An open-topped box holds tools and consumables in a laboratory cabinet and carries 130 N; 80 are needed a year. Measured from the front ends and centre line of its two ball slides, whose inner faces stand 315 mm apart, it takes M4 screws at 35 and 415 mm back, and its front is joined to a panel that leans back 8° and whose rear face crosses the centre line 117 mm ahead of the slides. It passes an opening 337 mm wide that reaches 83 mm below and 85 mm above that line, and the slides are 450 mm long.

The slides fix the width at 315 mm, and the opening leaves room for walls 75 mm below and above the slide line, 8 mm clear at the bottom and 10 mm at the top. I fold the box from 1.5 mm DC01, laser cut, with all four walls turned up from the floor. The corners stay open, so the folds do not collide.

The front wall leans 8° and lies flat on the panel for spot welding; the side walls are cut at 7.3°, which leaves them 2.4 mm clear of the front wall near the floor and 0.5 mm at the top. The rear wall ends level with the slides.

Taken as strips across 312 mm, the floor sees 130/578 × 312/8 = 8.8 N mm per mm of depth. That is 23 MPa, with about 1.5 mm of sag, so it needs no ribs. Each side has two 5.4 mm holes for M4 clinch nuts, because 1.5 mm of sheet is too thin to tap well. Powder coat resists spilt disinfectant.

The part in OpenSCAD (millimetres):

```openscad
// Drawer box, placed as in the cabinet: the slides' front ends are at y = 90 and their centre line at z = 535; the front faces -y.

$fn = 96;
eps = 0.01;

LEAN = 8;  // every front leans back by this angle
SHEET = 1.5;
BEND_R = 2;
CLINCH_D = 5.4;  // hole for an M4 self-clinching nut
TUBE = 40;
SILL_Z = 100;
POST_X = [380, 755];
BOTTOM_Z = SILL_Z - SHEET;
FRONT_Y = -90;
SLIDE_L = 450;
SLIDE_T = 10;
SLIDE_Y = 90;
SLIDE_Z = 535;
BOX_SCREWS = [35, 415];
BOX_Z = [460, 610];
BOX_W = POST_X[1] - POST_X[0] - TUBE - 2 * SLIDE_T;
NOTCH = BEND_R + SHEET + 0.5;  // left open where two flanges meet

z0 = BOX_Z[0];
z1 = BOX_Z[1];
half = BOX_W / 2;
rear = SLIDE_Y + SLIDE_L;

// Where the cabinet's front is at height z, or a plane that deep behind it.
function front_y(z, deep = 0) = FRONT_Y + (z - BOTTOM_Z) * tan(LEAN) + deep / cos(LEAN);

function heading(a, b) = atan2(b[1] - a[1], b[0] - a[0]);
function left(w) = [-sin(w), cos(w)];

// The arcs of radius r at the path's corners, around the centres of the bends.
function bends(path, t, r) = [
    for (i = [1 : len(path) - 2])
        let (
            w0 = heading(path[i - 1], path[i]),
            w1 = heading(path[i], path[i + 1]),
            a = left(w0),
            b = left(w1),
            centre = path[i] + (a + b) * ((BEND_R + t) / (1 + a * b)),
            steps = $fn / 4
        )
        for (k = [0 : steps])
            centre - r * left(w0 + (w1 - w0) * k / steps)
];

// The section of a folded sheet: it lies to the left of the path, which turns left at every corner.
module folded(path, t) {
    n = len(path);
    inner = bends(path, t, BEND_R);
    polygon(concat(
        [path[0]],
        bends(path, t, BEND_R + t),
        [path[n - 1], path[n - 1] + t * left(heading(path[n - 2], path[n - 1]))],
        [for (i = [len(inner) - 1 : -1 : 0]) inner[i]],
        [path[0] + t * left(heading(path[0], path[1]))]
    ));
}

// A section in y and z, drawn out from x0 to x1.
module along_x(x0, x1) {
    translate([x0, 0, 0])
        rotate([90, 0, 90])
            linear_extrude(x1 - x0)
                children();
}

// A section in x and z, drawn out from y0 to y1.
module along_y(y0, y1) {
    translate([0, y1, 0])
        rotate([90, 0, 0])
            linear_extrude(y1 - y0)
                children();
}

// The space in front of the sides, which follow the leaning front.
module front_cut() {
    low = [front_y(z0, SHEET) + NOTCH + 0.5, z0 + NOTCH];
    high = [front_y(z1, 2 * SHEET + 0.5), z1];
    below = low - (high - low) * eps;
    above = high + (high - low) * eps;
    along_x(-half - 1, half + 1)
        polygon([[FRONT_Y, below[1]], below, above, [FRONT_Y, above[1]]]);
}

difference() {
    union() {
        // bottom and sides
        difference() {
            along_y(front_y(z0, SHEET) + NOTCH + 0.5, rear - NOTCH)
                folded([[-half, z1], [-half, z0], [half, z0], [half, z1]], SHEET);
            front_cut();
        }
        // front, bottom and back
        along_x(NOTCH - half, half - NOTCH)
            folded([[front_y(z1, SHEET), z1], [front_y(z0, SHEET), z0], [rear, z0], [rear, z1]], SHEET);
    }
    for (y = BOX_SCREWS)
        along_x(-half - eps, half + eps)
            translate([SLIDE_Y + y, SLIDE_Z])
                circle(d = CLINCH_D);
}
```
